This turning shell covers the electronics of a desktop phone tracker and carries a camera; 30,000 a year are needed, and some will fall off desks. From the pan axis at desk level (x right, y forward, z up) it clears a fixed rim of radius 50.7 ending at z 15.5, stands on four screw seats at z 33, radius 43, at 20, 160, 192 and 340°, and carries a platform on a flat at z 68 with three screws at radius 10, at 90, 210 and 330°, round a 12 mm spigot. It also takes a USB-C socket at y −36.5, z 63, a lens window 11.4 across at y 46.9, z 39.3, looking 20° up, an 8 mm button with ears 11 mm wide at x 40, z 48.2, light slits at x ±23, and two 18.5 mm cells, 68 long, at x ±24.7, z 32.6, which it must hold down; moulds allow three level slides. The socket's board is screwed up under the top at x ±11.5, y −22, its upper face at z 61.4; the board's ribbon, 7 mm wide, folds on the centre line at y 20 to 24.5; a 1.4 mm pinhole lies below the socket at z 58.4.

Openings on three sides and a curved skin make this a moulding. ABS with a 2 mm wall and a 2.5 mm top does it, and the three slides go to port, button and lens.

The lens looks 20° up while its slide moves level. I make the window's seat a cone of 22° half-angle, so its lower side still has 2° of draft. The port gets an upright flat, proud of the curve at its top and sunk at its bottom, because a plug needs a square face.

The rim is 107 mm across at z 14 and overlaps the fixed rim by 1.5 mm. Four bosses meet the screw seats; their uneven angles let the chassis fit one way only. Ribs at y ±29.5 end 0.5 mm above the cells, so a drop cannot throw the cells out of their saddles. Two cheeks beside the button's ears keep it upright.

The model, in build123d:

```python
"""Dome."""

from math import cos, radians, sin, tan
from build123d import *

WALL = 2.0
RIB = 1.2
FINE_DRAFT = 0.6  # degrees, on ribs, bosses and bores
CASE_PILOT = 2.1
CASE_CLEAR = 2.9
SMALL_PILOT = 1.75
CHASSIS_Z = 20.5
FLOOR_Z = CHASSIS_Z + WALL
DOME = [(53.5, 14), (52.3, 26), (48, 42), (40.3, 57), (30.5, 68)]  # radius and height, rim to top flat
TOP_Z = DOME[-1][1]
TOP_T = 2.5
CEILING_Z = TOP_Z - TOP_T
CASE_R, CASE_ANGLES, CASE_SEAT_Z, CASE_BOSS_D = 43.0, (20, 160, 192, 340), 33.0, 6.0  # uneven, so the chassis fits one way
CASE_SCREWS = [(CASE_R * cos(radians(a)), CASE_R * sin(radians(a))) for a in CASE_ANGLES]
PORT_Y, PORT_Z, PORT_W, PORT_H, PORT_CORNER, PORT_WALL = -36.5, 61.5, 13.6, 9.6, 3.5, 1.2
USB_W = 8.94
USB_H = 3.16
USB_Z = 63.0
PINHOLE_D, PINHOLE_Z = 1.4, 58.4
GUIDE_X, GUIDE_L, GUIDE_W = 23.0, 13.6, 1.2
LENS_Z = 39.3
WINDOW_Y = 46.9
WINDOW_D = 11.4
LENS_HOLE = 9.0
CAMERA_TILT = 20  # degrees upward: from a desk it sees a standing user's face at 0.7 m
FUNNEL = CAMERA_TILT + 2  # degrees, so that a level slide can draw the window's seat
BUTTON_D, BUTTON_Z, BUTTON_SEAT_X, BUTTON_EARS = 8.0, 48.2, 40.0, 11.0
CELL_D = 18.5
TAPE_T = 1.0
CELL_Z = FLOOR_Z + TAPE_T + CELL_D / 2 - 0.15
CELL_STOP_X, CELL_STOP_Y, CELL_STOP_Z = 20.5, 29.5, CELL_Z + CELL_D / 2 + 0.5  # ribs of the dome over the cells' ends
PORT_BOARD_TOP = USB_Z - USB_H / 2
PORT_SCREWS = [(11.5, -22), (-11.5, -22)]
LOOP_Y, LOOP_R, CHANNEL_X = 20.0, 4.5, 4.4  # the link ribbon's service loop, and the cheeks that it folds between
SPIGOT_D = 12.0
PLATFORM_SCREW_R = 10.0
PLATFORM_ANGLES = (90, 210, 330)
UP = (Align.CENTER, Align.CENTER, Align.MIN)
CUT = Mode.SUBTRACT


def polar(r, angle):
    return r * cos(radians(angle)), r * sin(radians(angle))


def lean(height, angle=FINE_DRAFT):
    return height * tan(radians(angle))


def across(y):
    """The plane at y with x to the right and z up; its normal is -y."""
    return Plane.XZ.offset(-y)


def outline(corners):
    """A face through corners (x, y) or (x, y, radius)."""
    with BuildSketch() as sketch:
        Polygon(*[c[:2] for c in corners], align=None)
        for x, y, radius in (c for c in corners if len(c) == 3):
            fillet(sketch.vertices().sort_by_distance((x, y, 0))[0], radius)
    face = sketch.sketch.face()
    return face if face.normal_at().Z > 0 else -face


def posts(places, d, start, end, mode=Mode.ADD, angle=FINE_DRAFT):
    """Drafted round posts or holes along z: d across at start, narrower at end."""
    height = abs(end - start)
    with Locations(*[(x, y, start) for x, y in places]):
        Cone(d / 2, d / 2 - lean(height, angle), height, rotation=(0 if end > start else 180, 0, 0), align=UP, mode=mode)


def drafted(face, plane, amount, angle=FINE_DRAFT):
    """A prism from a face laid on plane, narrowing as it leaves the plane."""
    prism = Solid.extrude(face, (0, 0, abs(amount)))
    prism = prism.draft(prism.faces().sort_by(Axis.Z)[1:-1], Plane.XY, angle)
    return plane.location * (prism if amount > 0 else prism.mirror(Plane.XY))


def rect(x0, x1, y0, y1, radius=0):
    return outline([(x, y, radius) if radius else (x, y) for x, y in ((x0, y0), (x1, y0), (x1, y1), (x0, y1))])


def radial_ribs(angles, r0, r1, start, end, thick=RIB):
    rib = drafted(rect(r0, r1, -thick / 2, thick / 2), Plane.XY.offset(start), end - start)
    return [rib.rotate(Axis.Z, a) for a in angles]


def turned(corners):
    """A solid of revolution about z from corners (r, z) or (r, z, radius)."""
    return Solid.revolve(Plane.XZ.location * outline(corners), 360, Axis.Z)


AT_WINDOW = Location((0, WINDOW_Y, LENS_Z), (CAMERA_TILT - 90, 0, 0))  # z along the line of sight, y downward


def dome_body(inset=0.0):
    """The solid dome, or what lies inset inside its skin."""
    skin = Edge.make_spline([Vector(r, z) for r, z in DOME])
    steps = [k / 8 for k in range(9)]
    points = [skin.position_at(t) + skin.tangent_at(t).rotate(Axis.Z, 90) * inset for t in steps]
    with BuildPart() as part:
        with BuildSketch(Plane.XZ):
            with BuildLine():
                curve = Spline(*points) if inset else Spline(*DOME)
                Polyline(curve @ 1, (0, (curve @ 1).Y), (0, (curve @ 0).Y), curve @ 0)
            make_face()
        revolve(axis=Axis.Z)
        if inset:
            split(bisect_by=Plane.XY.offset(TOP_Z - TOP_T * inset / WALL), keep=Keep.BOTTOM)
    return part.part


def port_face(more=0.0):
    return rect(-PORT_W / 2 - more, PORT_W / 2 + more, PORT_Z - PORT_H / 2 - more, PORT_Z + PORT_H / 2 + more, PORT_CORNER + more)


def arch(half, low, high, radius):
    """Rounded at its low end, square at the other."""
    return outline([(-half, low, radius), (half, low, radius), (half, high), (-half, high)])


def port_recess(length=40):
    return Solid.make_loft([(across(PORT_Y - y).location * port_face(lean(y, 3))).wire() for y in (0, length)])


def lens_funnel():
    # The window's conical seat, which leaves the lens its angle of view
    seat, hole = WINDOW_D / 2 + 0.05, LENS_HOLE / 2
    return AT_WINDOW * turned([(0, -WALL), (hole - lean(WALL, FUNNEL), -WALL), (hole, 0), (seat, 0), (seat + lean(5, FUNNEL), 5), (0, 5)])


def button_hole(length=40):
    return Solid.make_cone(BUTTON_D / 2 + 0.15, BUTTON_D / 2 + 0.15 + lean(length), length, Plane((BUTTON_SEAT_X, 0, BUTTON_Z), z_dir=(1, 0, 0)))


port_in, port_low = PORT_Y + PORT_WALL, PORT_Z - PORT_H / 2
with BuildPart() as inside:  # what stands inside the shell
    posts(CASE_SCREWS, CASE_BOSS_D + 2 * lean(22), CASE_SEAT_Z + 22, CASE_SEAT_Z)
    add(radial_ribs(CASE_ANGLES, CASE_R, CASE_R + 8, CASE_SEAT_Z + 12, CASE_SEAT_Z + 1.5, 1.4))
    posts(PORT_SCREWS, 4.8, TOP_Z, PORT_BOARD_TOP)
    extrude(across(port_in).location * arch(PORT_W / 2 + 1.5, port_low - 1.5, TOP_Z, PORT_CORNER + 1.5), 10)
    extrude(AT_WINDOW * Pos(Z=-RIB) * Rot(Z=180) * arch(WINDOW_D / 2 + 2.7, -WINDOW_D / 2 - 2.7, 20, 8), 8)
    extrude(Plane.YZ.offset(BUTTON_SEAT_X).location * arch(BUTTON_EARS / 2 + 0.2, BUTTON_Z - BUTTON_D / 2 - 1.5, BUTTON_Z + 9, 3), 10)
    for side in (1, -1):
        y = side * (BUTTON_EARS / 2 + 0.15 + RIB / 2)  # cheeks that keep the button upright
        add(drafted(rect(BUTTON_SEAT_X - 1.4, BUTTON_SEAT_X + 7, y - RIB / 2, y + RIB / 2), Plane.XY.offset(BUTTON_Z + 8), -9))
        x = side * CHANNEL_X  # cheeks between which the link ribbon folds
        add(drafted(rect(x - RIB / 2, x + RIB / 2, LOOP_Y - 6, LOOP_Y + LOOP_R + 2), Plane.XY.offset(CEILING_Z), -11))
        for y in (CELL_STOP_Y, -CELL_STOP_Y):  # hard stops that keep the cells in their saddles when the mount is dropped
            add(drafted(rect(*sorted((side * CELL_STOP_X, side * CASE_R)), y - 0.7, y + 0.7), Plane.XY.offset(CELL_STOP_Z + 19), -19))
    add(dome_body(WALL / 2), mode=Mode.INTERSECT)
with BuildPart() as part:
    add(dome_body())
    fillet(part.edges().filter_by(GeomType.CIRCLE).sort_by(Axis.Z)[0], 0.8)
    fillet(part.edges().filter_by(GeomType.CIRCLE).sort_by(Axis.Z)[-1], 1.5)
    loft([across(PORT_Y).location * port_face(), across(PORT_Y + 6).location * port_face(lean(6, 2))])  # the port's pad stands proud at its top
    add(dome_body(WALL), mode=CUT)
    add(inside.part)
    add(port_recess(), mode=CUT)  # and is sunk at its bottom
    extrude(across(port_in).location * arch(PORT_W / 2 - PORT_WALL, PORT_Z + PORT_H / 2 - PORT_WALL, port_low, PORT_CORNER - PORT_WALL), -8, mode=CUT)
    with BuildSketch(across(PORT_Y)):
        with Locations((0, USB_Z)):
            RectangleRounded(USB_W + 0.3, USB_H + 0.3, 1.4)
        with Locations((0, PINHOLE_Z)):
            Circle(PINHOLE_D / 2)
    extrude(amount=-PORT_WALL, mode=CUT)
    add([lens_funnel(), button_hole()], mode=CUT)
    with BuildSketch(Plane.XY.offset(TOP_Z)):
        with Locations((GUIDE_X, 0), (-GUIDE_X, 0)):
            Rectangle(GUIDE_L + 0.2, GUIDE_W + 0.2)
        Circle(SPIGOT_D / 2 + 0.1)
        with Locations(*[polar(PLATFORM_SCREW_R, a) for a in PLATFORM_ANGLES]):
            Circle(CASE_CLEAR / 2)
    extrude(amount=-TOP_T - 0.5, mode=CUT)
    posts(CASE_SCREWS, CASE_PILOT + 0.05, CASE_SEAT_Z, CASE_SEAT_Z + 14.5, CUT)
    posts(PORT_SCREWS, SMALL_PILOT + 0.05, PORT_BOARD_TOP, TOP_Z - 1.1, CUT)

result = part.part
```
